- Shuts the hole through which a slewing bearing is filled with balls, and completes their track there.
- All depths are from the ring's bore, radius 552.5 mm.
- Hole: 45 mm H7, radial, 66 mm long.
- Balls: 40 mm, centres at 67.5 mm depth, touching at 45 degrees with 0.04 mm play. They must cross unloaded, though the worst is squeezed 0.21 mm elsewhere.
- Taper pin, 1:50, about 12.6 mm thick here, crosses the plug's axis at 24.5 mm depth, parallel to the ring's axis.
- O-ring 40 x 2.5 seals grease at under 1 bar.
- It has to come out again from the bore side.
- 300 a year, each finished in its own ring.

No ball may press on the plug, so it needs no hardening. I turn it from 42CrMo4 bar, the ring's own kind of steel, and grind it with the ring.

The body is 44.99 mm in diameter, a close sliding fit, with 1 mm chamfers to lead it in. At 65 mm long it stays 1 mm inside the hole's far end. The tip is hollowed to the track's pointed arch, then relieved by two overlapping barrels, 0.3 to 0.46 mm deep, more than the 0.21 mm squeeze.

The O-ring groove is 41 mm in diameter, which leaves 2 mm for a 2.5 mm cord: 20 percent squeeze. It ends at 9.3 mm depth, well short of the pin seat at about 18 mm. The seat is finished through ring and plug together, so the pin fixes both angle and depth. An M10 thread in the outer face takes a puller; its drilling stops at 14 mm, about 4 mm before the seat.

The part in FreeCAD (millimetres):

```python
"""Plug. Along +x from the face that shows in the bore."""

import math

import FreeCAD as App
import Part
from FreeCAD import Vector

RING_H = 82
OFFSET = 16
BORE_R = 552.5
TRACK_R = 620
EDGE = 1
HIGH = (RING_H + OFFSET) / 2  # from the balls to a ring's mounting face
LOW = RING_H - HIGH  # and to its free face
INNER_BOLT_R = 577
BALL_D = 40  # ISO 3290 G40, all of one gauge, picked to suit the measured raceways
ARC_R = 21
CONTACT_ANGLE = 45
BALL_PLAY = 0.04  # at each contact: 0.23 of axial play, 0.15 to 0.35 as built
ARC_SHIFT = App.Rotation(Vector(0, 0, 1), CONTACT_ANGLE).multVec(Vector(ARC_R - BALL_D / 2 - BALL_PLAY, 0, 0))
RELIEF_D, RELIEF_L = 41, 80  # a barrel along the track: 0.46 deep at the contacts, where the worst ball is squeezed 0.21
INNER_CROWN = 0.2
INNER_RELIEFS = (-1.4, 1.4)  # degrees from the plug: two that overlap take in the plug and both edges of its hole
FILL_D = 45
PLUG_D = FILL_D - 0.01  # H7/g7
PLUG_L = 65
PULLER_TAP = dict(d=10, pitch=1.5, length=10, drilled=14)  # depths
PIN_D = 12
PIN_TAPER = 1 / 50
PIN_SUNK = 3
PIN_GRIP = 0.01  # driven 0.5 past hand-tight
GLAND_D, GLAND_W, GLAND_AT = 41, 3.3, 6  # squeezes the O-ring 20%, short of the pin hole


def on_track(angle):
    turn = App.Placement(Vector(0, 0, 0), App.Rotation(Vector(0, 0, 1), angle))
    return turn * App.Placement(Vector(TRACK_R, 0, 0), App.Rotation())


def relief_r(crown, along):
    return RELIEF_D / 2 - crown * (2 * along / RELIEF_L) ** 2


def pin_seat_r(z):
    return (PIN_D - PIN_GRIP + (LOW - PIN_SUNK - z) * PIN_TAPER) / 2


PLUG_RELIEF_PLACES = [App.Placement(Vector(-BORE_R, 0, 0), App.Rotation()) * on_track(a) for a in INNER_RELIEFS]


def pointed_arch():
    """Section of the room for the balls: four arcs."""
    across = math.sqrt(ARC_R**2 - ARC_SHIFT.y**2) - ARC_SHIFT.x
    up = math.sqrt(ARC_R**2 - ARC_SHIFT.x**2) - ARC_SHIFT.y
    contact = ARC_SHIFT * (ARC_R / ARC_SHIFT.Length - 1)
    tips = [Vector(across, 0, 0), Vector(0, 0, up), Vector(-across, 0, 0), Vector(0, 0, -up)]
    contacts = [Vector(i * contact.x, 0, j * contact.y) for i, j in ((1, 1), (-1, 1), (-1, -1), (1, -1))]
    arcs = [Part.Arc(tips[i], contacts[i], tips[(i + 1) % 4]).toShape() for i in range(4)]
    # on the far side of the ring, to keep the seam of the revolved track off the plug
    return Part.Face(Part.Wire(arcs)).translated(Vector(-TRACK_R, 0, 0))


def relief(crown):
    end = RELIEF_L / 2
    start, middle, stop = [Vector(0, y, relief_r(crown, y)) for y in (-end, 0, end)]
    side = Part.Arc(start, middle, stop).toShape()
    rest = Part.makePolygon([stop, Vector(0, end, 0), Vector(0, -end, 0), start])
    section = Part.Face(Part.Wire([side] + rest.Edges))
    return section.revolve(Vector(0, 0, 0), Vector(0, 1, 0), 360)


def pin_seat():
    """One taper through ring and plug."""
    return Part.makeCone(pin_seat_r(-HIGH), pin_seat_r(LOW), RING_H, Vector(0, 0, -HIGH))


def tapped_hole(d, pitch, length, drilled):
    thread = Part.makeCylinder(d / 2, length + EDGE, Vector(0, 0, -length))
    drill = Part.makeCylinder((d - pitch) / 2, drilled, Vector(0, 0, -drilled))
    return thread.fuse(drill)


# half section, with the chamfers and the gland
outline = [
    (0, 0),
    (0, PLUG_D / 2 - EDGE),
    (EDGE, PLUG_D / 2),
    (GLAND_AT, PLUG_D / 2),
    (GLAND_AT, GLAND_D / 2),
    (GLAND_AT + GLAND_W, GLAND_D / 2),
    (GLAND_AT + GLAND_W, PLUG_D / 2),
    (PLUG_L - EDGE, PLUG_D / 2),
    (PLUG_L, PLUG_D / 2 - EDGE),
    (PLUG_L, 0),
    (0, 0),
]
section = Part.Face(Part.makePolygon([Vector(x, y, 0) for x, y in outline]))
plug = section.revolve(Vector(0, 0, 0), Vector(1, 0, 0), 360)

track = pointed_arch().revolve(Vector(0, 0, 0), Vector(0, 0, 1), 360)
plug = plug.cut(track.translated(Vector(-BORE_R, 0, 0)))
for place in PLUG_RELIEF_PLACES:
    plug = plug.cut(relief(INNER_CROWN).transformed(place.toMatrix()))
plug = plug.cut(pin_seat().translated(Vector(INNER_BOLT_R - BORE_R, 0, 0)))
plug = plug.cut(tapped_hole(**PULLER_TAP).rotated(Vector(0, 0, 0), Vector(0, 1, 0), -90))

result = plug
Part.show(result)
```
